- One sheet of a motor's stator core, which is 45 mm long and has twelve wound teeth.
- Housing: aluminium, bore 106 H7, heated to 150 °C to take the core. Resin cast round the core must keep it from turning once the housing is hot and loose.
- Rotor: eight poles, 61.8 mm across its band.
- Winding formers: slide on the teeth from both ends, 9.0 mm wide inside, between radii 34 and 46.5 mm.
- A needle lays 0.75 mm wire from inside the bore.
- Field: 200 Hz in steady running, 400 Hz for short moves.
- Torque: 15 N m on the whole core, shared by its sheets.
- 450,000 a year, so cost per sheet counts.

At this number the sheets are stamped, from 0.5 mm M400-50A. Thinner sheet would lose less at 400 Hz but take more strokes per core. A lacquer insulates the sheets and bonds them when the stack is baked.

The teeth are 8.5 mm wide with parallel sides, so the formers slide on with 0.25 mm of play each side. With twelve teeth and eight poles, the yoke carries up to 0.58 of a tooth's peak flux and would need 4.9 mm to run no denser than the teeth. The thinnest place has about 4.7 mm, so the flux there is about 5% denser and the yoke saturates before the teeth; a thicker yoke would take room from the copper. The slots open 2.5 mm to the bore for the needle.

The 63 mm bore clears the rotor's band by 0.6 mm. The rim is 106.05 to 106.16 mm, tight at every size of an H7 bore when cold. Bore and outline are cut in one stroke, so they are concentric.

Six notches in the rim, 4.2 mm wide and centred behind teeth, line up the sheets and let the resin key the core.

CAD program (CadQuery, mm):

```python
"""Stator lamination."""

from math import cos, radians, sin
import cadquery as cq

SHEET = 0.5
TEETH, STATOR_D, STATOR_BORE, SHRINK = 12, 106, 63, 0.1
TOOTH_W, SLOT_IN, SLOT_OUT, SLOT_GAP, TIP_T = 8.5, 34, 46.5, 2.5, 1.2
HALF_PITCH = 180 / TEETH
NOTCHES, NOTCH_W, NOTCH_DEPTH, NOTCH_R = 6, 4.2, 2.5, 0.5  # in the rim: they clock the sheets, and the resin fills them


def slot_corners():
    """Both sides of the slot that lies on +x, from inside the bore to its apex in the yoke and back."""
    c, s = cos(radians(HALF_PITCH)), sin(radians(HALF_PITCH))
    on_tooth = lambda x: (x * c + TOOTH_W / 2 * s, x * s - TOOTH_W / 2 * c)
    side = [
        (STATOR_BORE / 2 - 1, SLOT_GAP / 2),
        (STATOR_BORE / 2 + TIP_T, SLOT_GAP / 2),
        on_tooth(SLOT_IN - 0.2),
        on_tooth(SLOT_OUT + 0.2),
    ]
    return side + [((SLOT_OUT + 0.2) / c, 0)] + [(x, -y) for x, y in side[::-1]]


slot = (
    cq.Workplane("XY")
    .polyline(slot_corners())
    .close()
    .extrude(SHEET)
    .edges("|Z and (not <X) and (not >X)")
    .fillet(0.3)
    .edges("|Z and >X")
    .fillet(3)
)

notch = (
    cq.Workplane("XY")
    .center(STATOR_D / 2, 0)
    .rect(2 * NOTCH_DEPTH, NOTCH_W)
    .extrude(SHEET)
    .edges("|Z")
    .fillet(NOTCH_R)
)

lamination = (
    cq.Workplane("XY")
    .circle((STATOR_D + SHRINK) / 2)
    .circle(STATOR_BORE / 2)
    .extrude(SHEET)
)
for i in range(TEETH):
    lamination = lamination.cut(slot.rotate((0, 0, 0), (0, 0, 1), i * 360 / TEETH))
for i in range(NOTCHES):
    lamination = lamination.cut(notch.rotate((0, 0, 0), (0, 0, 1), HALF_PITCH + i * 360 / NOTCHES))

result = lamination
```
